In a high-voltage battery's control unit, the management board has to sit above a voltage converter and be screened from the power circuit around it; 10,000 a year. From the mounting plate's top, under the middle of both (x to the right, y to the rear), the converter is 75 mm wide, 146 mm long and 40 mm high, with leads at front and rear, and the 120 × 180 mm board has its underside at 61 mm, needs 8 mm of air below its live joints, and is held at x −54 (y −84, 0, 46) and x 54 (y −84, 0, 84). The plate has M4 threads at (±72, ±80) and is free for 82 mm to either side and 100 mm to front and rear, plugs are pressed into the board by hand, and a 13 mm cable mount needs an upright face at x 65, y −62, 38 mm up.

A steel bridge over the converter carries the board and screens it at once. It is stamped from 1 mm galvanised sheet, which needs no further coating inside the closed unit.

The top lies 50 mm up. That leaves 9 mm over the converter and 11 mm under the board, of which solder tails may use 3 before the 8 mm of air is touched. At 130 × 190 mm it reaches 5 mm past the board on every side.

The two legs stand 128 mm apart inside, with 26.5 mm beside the converter, and the right one gives the cable mount its face. Front and rear stay open for the converter's leads. The feet turn outward, so that their screws at x ±72 can be reached from above beside the top.

Six 4.2 mm holes take pressed-in standoffs for the board. They lie 10.5 mm from the middle of the legs' sheet, so that a push on a plug bends the top little.

The part in FreeCAD (millimetres):

```python
"""Partition. Bridges the auxiliary converter and keeps the management board from the power circuit."""

import FreeCAD as App
import Part
from FreeCAD import Vector

PAN_T = 1
CLEAR = {2.5: 2.9, 3: 3.4, 3.5: 4, 4: 4.5, 5: 5.5, 6: 6.6, 8: 9, 10: 11}  # clearance holes
STANDOFF_D = {2.5: 4.2, 3: 4.2, 4: 7.1}  # clinch standoffs, by thread
SIDES = (-1, 1)
SHELF_W = 130
SHELF_L = 190
SHELF_H = 50
SHELF_SCREWS = [(i * (SHELF_W / 2 + 7), j * 80) for i in SIDES for j in SIDES]
MANAGER_HOLES = [(x, y) for x, rear in ((-54, 46), (54, 84)) for y in (-84, 0, rear)]  # they keep 14 from the live part of the board, at its rear


def round_bends(sheet, corners, r):
    """Rounds the lengthwise edges at the given (x, z) corners, on both sides of the sheet."""
    places = [Vector(i * a, 0, b) for a, b in corners for i in SIDES]
    edges = [e for e in sheet.Edges if any(e.CenterOfMass.distanceToPoint(p) < 0.01 for p in places)]
    return sheet.makeFillet(r, edges)


x, foot = SHELF_W / 2, SHELF_W / 2 + 13
upper = [(foot, PAN_T), (x, PAN_T), (x, SHELF_H)]
lower = [(foot, 0), (x - PAN_T, 0), (x - PAN_T, SHELF_H - PAN_T)]
half = upper[::-1] + lower
outline = half + [(-a, b) for a, b in half[::-1]]
points = [Vector(a, -SHELF_L / 2, b) for a, b in outline]
section = Part.Face(Part.makePolygon(points + points[:1]))
shelf = section.extrude(Vector(0, SHELF_L, 0))

# inside radius of one thickness
shelf = round_bends(shelf, [upper[1], lower[2]], PAN_T)
shelf = round_bends(shelf, [lower[1], upper[2]], 2 * PAN_T)

holes = [(p, CLEAR[4] / 2) for p in SHELF_SCREWS] + [(p, STANDOFF_D[3] / 2) for p in MANAGER_HOLES]
shelf = shelf.cut([Part.makeCylinder(r, SHELF_H + 2, Vector(a, b, -1)) for (a, b), r in holes])

result = shelf
Part.show(result)
```
